This part closes a robotic mower's battery bay from below and carries the pack. Take the centre of the sealing face as datum, in mm, z up, +y to the tail.

- The bay's opening is 124 x 48, in a flat face.
- Screw bosses with 3.1 pilots stand at x 0 and ±58, y ±34.
- A silicone cord, 2.3 wide and 3 high, runs 2.9 outside the opening and wants 0.8 of squeeze.
- The pack has a 122 x 46 foot, weighs 0.6 kg and must stand 1 above the face. Count on 60 N in a jolt.
- The chassis has a fin at x ±101.5, 4.4 thick, from y 26 to 42.5 and down to z -27. Continue that row between them at a pitch of 29.

The hatch sees wet grass, stones and the hose (IPX6), and owners will open it. 100,000 a year.

What matters is that the hatch stays flat between its screws, because the cord pushes back all round. PP-GF30 is stiff for its price and does not swell in wet grass. The plate is 3 mm thick and 152 x 86 mm, which leaves room for the six screws outside the seal.

The groove is 2.2 mm deep, so a 3 mm cord is squeezed by 0.8 mm. Below it the plate is thickened to leave 2 mm of floor. A rib 2.4 mm thick runs under the whole groove, down to 10 mm below the face. It stiffens the plate just where the cord loads it.

Four low ribs, 1 mm high, carry the pack. Six fins on the underside complete the chassis' row. Everything draws straight up or down, so the mould needs no slides.

The part in build123d (millimetres):

```python
"""Battery hatch. It is screwed down hard on the chassis; a deep rib under the cord's groove keeps it flat between the screws.
It is drawn in its place on the mower: the brief's datum, the centre of the sealing face, lies at (0, 60, 85)."""

import math
from build123d import *

WALL = 3.0  # large mouldings
THIN = 2.0  # small mouldings
DRAFT = math.tan(math.radians(1))
RIB_DRAFT = math.tan(math.radians(0.6))
SIDES = (1, -1)  # left, right
SKIRT_Z = (58, 128)
BIG_CLEAR = 4.4
LOW_FLOOR = 85
GROOVE_DEPTH = 2.2
FIN_PITCH, FIN_Y, FIN_THICK = 29, (86, 102.5), 4.4
BAY = (124, 48, 60)  # width, length and y of the battery's bay
HATCH = (152, 86, 60)
HATCH_GROOVE, HATCH_RIB = (1, 4.8), (2.4, 10)  # outward from the bay; thickness and depth of the rib under the groove
HATCH_SCREWS = [(0, 26), (58, 26), (0, 94), (58, 94)]


def steps(first, last, count):
    return [first + (last - first) * k / (count - 1) for k in range(count)]


def both(points):
    """Each point, and its twin on the other side."""
    return [(s * p[0], *p[1:]) for p in points for s in (SIDES if p[0] else (1,))]


def outline(corners, grow=0.0, z=0.0):
    """A closed outline through corners (x, y, radius), grown outward."""
    points = [Vector(c[0], c[1], z) for c in corners]
    sense = math.copysign(1, sum(a.X * b.Y - b.X * a.Y for a, b in zip(points, points[1:] + points[:1])))
    runs = []
    for k, (p, corner) in enumerate(zip(points, corners)):
        u, v = (p - points[k - 1]).normalized(), (points[(k + 1) % len(points)] - p).normalized()
        turn = math.atan2(u.cross(v).Z, u.dot(v))
        out = (Vector(u.Y, -u.X) + Vector(v.Y, -v.X)).normalized() * sense
        p = p + out * (grow / math.cos(turn / 2))
        if len(corner) < 3 or not corner[2]:
            runs.append([p])
            continue
        r = max(corner[2] + grow * math.copysign(1, turn * sense), 0.3)
        reach = r * abs(math.tan(turn / 2))
        runs.append([p - u * reach, p + (v - u).normalized() * r * (1 / math.cos(turn / 2) - 1), p + v * reach])
    edges = []
    for run, following in zip(runs, runs[1:] + runs[:1]):
        edges += [Edge.make_three_point_arc(*run)] if len(run) > 1 else []
        edges += [Edge.make_line(run[-1], following[0])] if (run[-1] - following[0]).length > 1e-6 else []
    return Wire(edges)


def rect(x0, x1, y0, y1, r=0):
    return [(x0, y0, r), (x1, y0, r), (x1, y1, r), (x0, y1, r)]


def centred(width, length, r=0, at=(0, 0)):
    return rect(at[0] - width / 2, at[0] + width / 2, at[1] - length / 2, at[1] + length / 2, r)


def sized(table, grow=0.0, r=4):
    return centred(table[0] + 2 * grow, table[1] + 2 * grow, r + grow, (0, table[2]))


def prism(corners, z0, z1, draft=0.0, grow=0.0):
    """An outline at z0, drawn to z1; with draft it narrows on the way."""
    if not draft:
        return Solid.extrude(Face(outline(corners, grow, z0)), (0, 0, z1 - z0))
    return Solid.make_loft([outline(corners, grow, z0), outline(corners, grow - draft * abs(z1 - z0), z1)], ruled=True)


def pin(at, way, d, length, draft=0.0):
    """A round post or hole, d across where it starts; with draft it narrows on the way."""
    plane = Plane(at, z_dir=way)
    return Solid.make_cone(d / 2, d / 2 - draft * length, length, plane) if draft else Solid.make_cylinder(d / 2, length, plane)


def frame(corners, inner, outer, z0, z1, draft=0.0):
    """A band round an outline, between two distances outward from it."""
    return prism(corners, z0, z1, draft, outer) - prism(corners, z0, z1, -draft, inner)


def post(at, d, z0, z1, draft=RIB_DRAFT):
    return pin((at[0], at[1], z0), (0, 0, math.copysign(1, z1 - z0)), d, abs(z1 - z0), draft)


def rib(a, b, thick, z0, z1):
    """A drafted wall from a to b, as thick as given at z0."""
    side = (Vector(b) - Vector(a)).normalized().cross(Vector(0, 0, 1)) * (thick / 2)
    return prism([tuple(Vector(p) + side * s)[:2] for p, s in ((a, 1), (b, 1), (b, -1), (a, -1))], z0, z1, RIB_DRAFT)


def cut(*shapes):
    add(list(shapes), mode=Mode.SUBTRACT)


REAR_FINS = steps(-3.5 * FIN_PITCH, 3.5 * FIN_PITCH, 8)


def rear_fin(x, top):
    return prism(rect(x - FIN_THICK / 2, x + FIN_THICK / 2, *FIN_Y, 0.8), top, SKIRT_Z[0], 0.022)


bay, middle, (thick, deep) = sized(BAY), sum(HATCH_GROOVE) / 2, HATCH_RIB
with BuildPart() as hatch:
    add(prism(sized(HATCH, 0, 5), LOW_FLOOR, LOW_FLOOR - WALL, DRAFT))
    add([frame(bay, HATCH_GROOVE[0] - 1.2, HATCH_GROOVE[1] + 1.2, LOW_FLOOR - WALL, LOW_FLOOR - GROOVE_DEPTH - THIN, DRAFT), frame(bay, middle - thick / 2, middle + thick / 2, LOW_FLOOR - WALL, LOW_FLOOR - deep, RIB_DRAFT)])
    add([*(rear_fin(x, LOW_FLOOR - 1) for x in REAR_FINS[1:7]), *(rib((x, BAY[2] - 20), (x, BAY[2] + 20), 2, LOW_FLOOR, LOW_FLOOR + 1) for x in steps(-45, 45, 4))])  # the ribs carry the battery
    cut(frame(bay, *HATCH_GROOVE, LOW_FLOOR, LOW_FLOOR - GROOVE_DEPTH, RIB_DRAFT), *(post(at, BIG_CLEAR, LOW_FLOOR, LOW_FLOOR - WALL, -RIB_DRAFT) for at in both(HATCH_SCREWS)))

result = hatch.part
```
